On top of each 10 kV winding in an oil-filled transformer, a spacer must carry the clamping force and still let the winding's leads out. The winding lies between Ø164 and Ø210 and ends 10 mm below the plane of four support blocks, which are 24 wide, lie 30° to either side of the front and rear directions and press with up to 5.4 kN in all. Measured from the coil's axis, a Ø5 line lead rises from the innermost layer 70 to the left and 45.5 to the rear, then runs rearward just above the blocks' plane, through a small bridge 24 wide that needs footing on both sides of it 68 to the rear; six tap leads, 4 apart, rise on the rear centreline at 101; yearly need is 1,500, for oil of up to 115 °C.

The leads leave from opposite faces of the winding, the line lead from inside and the taps from outside, so the ring has two different openings. It is routed from 10 mm laminated pressboard, which insulates in oil and bears pressure.

- **Line gap:** 12 wide, centred 70 to the left and cut right through, because the lead starts at the bore. The Ø5 lead has 3.5 mm at each side, and the bridge rests on ring at both sides of it, 6 mm wide on the right and tapering off toward the rim on the left.
- **Tap notch:** 40 wide, cut in from the rim to 93 from the axis. The six leads span 20, so they have room to lean outward. The 11 mm of board left behind them keeps the ring in one piece there.
- **Blocks:** both openings miss them, the line gap by about 1 mm, so each block keeps its full footing.
- **Pressure:** four areas of 24 × 23 mm make 2,200 mm². If this winding took all 5.4 kN, that would be 2.4 MPa.

CAD program (OpenSCAD, mm):

```openscad
// Lead ring. The HV winding's upper edge ring, with a gap for the line lead
// from the innermost layer and a notch for the taps from the outer two.

$fn = 288;

LV_COIL_OD = 142;
COIL_OD = 210;
COIL_H = 220;
WINDING_H = 200;  // both windings are of one height, which keeps a fault's axial force small
DUCT = 4;
BARRIER_T = 3;
BARRIER_ID = LV_COIL_OD + 2 * DUCT;
BARRIER_OD = BARRIER_ID + 2 * BARRIER_T;
HV_COIL_ID = BARRIER_OD + 2 * DUCT;
EDGE_RING_H = (COIL_H - WINDING_H) / 2;
LINE_LEAD_OFFSET = -70;
LINE_GAP_W = 12;
TAP_GAP_W = 40;
TAP_GAP_Y = 93;
TAP_GAP_R = 4;

linear_extrude(height = EDGE_RING_H)
    difference() {
        circle(d = COIL_OD);
        circle(d = HV_COIL_ID);

        // line lead gap
        translate([LINE_LEAD_OFFSET - LINE_GAP_W / 2, 0])
            square([LINE_GAP_W, COIL_OD]);

        // tap notch
        translate([-TAP_GAP_W / 2, TAP_GAP_Y])
            offset(r = TAP_GAP_R)
                offset(delta = -TAP_GAP_R)
                    square(TAP_GAP_W);
    }
```
